Two mineral bins sit side by side in a feeding robot's hopper. The left bin's auger runs on under the right bin, and this part must keep the right bin's mineral off it. Sixty a year.

Measure x right from the hopper's centre, z up from its foot, and y rearward from the middle of the gap between the two auger troughs.

- Divider: 2 mm sheet on x = 0, running fore and aft.
- Right wall, inner face: x = 258 up to z = 0, then leaning out 130 in 425.
- Trough gap: 9 wide at z = -36, narrowing to 3 at z = -60, open below.
- Sloping wall overhead: underside at z = 206 where y = -1, rising rearward 385 in 273. Its 2 mm flange lies on the right wall and hangs down to about z = 166.

Mineral presses from behind, at most about 5 kPa. It is salty and damp.

The job is to close one upright opening between four neighbours, so a flat panel with one fold does it. I laser-cut it from 2 mm stainless 316L, because damp salt pits 304, first under the riveted flange and in the trough gap.

The foot goes down to z = -62, into the trough gap. At its 3 mm neck that leaves 0.5 mm each side, so the troughs hold the lower edge without a fastener. The right edge follows the wall 0.5 mm off. Above z = 150 it steps in to 4 mm, to pass the overhead wall's flange.

The top stops at z = 204, just under the slope. If mineral pushes the panel forward, that edge comes to rest on the slope after about 1 mm.

The panel alone doesn't shut the opening. Along the right wall 0.5 mm stays open, and up to 4 mm above z = 150; under the slope it is about 1 mm. Mineral would trickle through, so I have these gaps filled with elastic food-grade sealant, from below, before the troughs go on.

Only the divider side needs fixing. A 32 mm flange turns forward there, from z = -30, above the trough rims, to z = 150, and takes two 4.8 mm rivets, of 316 stainless too, since they sit in the same salt.

The part in FreeCAD (millimetres):

```python
"""Baffle. Keeps the right bin's mineral out of the left bin's auger.

x and z are the brief's; y here is the brief's y plus 1110.
Stainless 316L. The gaps along the right wall and under the slope are filled with elastic food-grade sealant before the troughs go on.
"""

import math
import FreeCAD as App
import Part
from FreeCAD import Vector

SHEET = 2
RIVET_HOLE = 4.9
HALF = 390
FOOT_HALF = 260
KNEE = 425
MODULE_Y = 930
AUGER_PITCH = 120
AUGER_YS = [MODULE_Y + AUGER_PITCH * k for k in range(-2, 3)]
RIDGES = [y + AUGER_PITCH / 2 for y in AUGER_YS[:-1]]
TONGUE = -62
BAFFLE_TOP = 204
RIGHT = Vector(1, 0, 0)
FRONT = Vector(0, -1, 0)


def inside(z):
    """Half the width between the side walls."""
    return FOOT_HALF - SHEET + (HALF - FOOT_HALF) * min(max(z / KNEE, 0), 1)


BAFFLE_RIVETS = [Vector(-SHEET / 2, RIDGES[3] - 18, z) for z in (0, 120)]

x, y = SHEET / 2, RIDGES[3] + 1
inner = SHEET
outer = inner + SHEET

# The upright panel starts where the bend ends, over its whole height
points = [
    Vector(x + outer, y, TONGUE),
    *(Vector(inside(z) - 0.5, y, z) for z in (TONGUE, 0, 150)),
    Vector(inside(150) - 4, y, 150),
    Vector(inside(BAFFLE_TOP) - 4, y, BAFFLE_TOP),
    Vector(x + outer, y, BAFFLE_TOP),
]
panel = Part.Face(Part.makePolygon(points + points[:1])).extrude(FRONT * SHEET)

# The riveted flange and its bend, as one profile along z
centre = Vector(x + outer, y - outer, -30)
diagonal = Vector(-math.sqrt(0.5), math.sqrt(0.5), 0)
p1 = Vector(x, y - 32, -30)
p2 = Vector(x, y - outer, -30)
p3 = Vector(x + outer, y, -30)
p4 = Vector(x + outer, y - SHEET, -30)
p5 = Vector(x + SHEET, y - outer, -30)
p6 = Vector(x + SHEET, y - 32, -30)
profile = Part.Wire([
    Part.LineSegment(p1, p2).toShape(),
    Part.Arc(p2, centre + diagonal * outer, p3).toShape(),
    Part.LineSegment(p3, p4).toShape(),
    Part.Arc(p4, centre + diagonal * inner, p5).toShape(),
    Part.LineSegment(p5, p6).toShape(),
    Part.LineSegment(p6, p1).toShape(),
])
flange = Part.Face(profile).extrude(Vector(0, 0, 180))

baffle = panel.fuse(flange).removeSplitter()
for place in BAFFLE_RIVETS:
    baffle = baffle.cut(Part.makeCylinder(RIVET_HOLE / 2, 10, place, RIGHT))

result = baffle
Part.show(result)
```
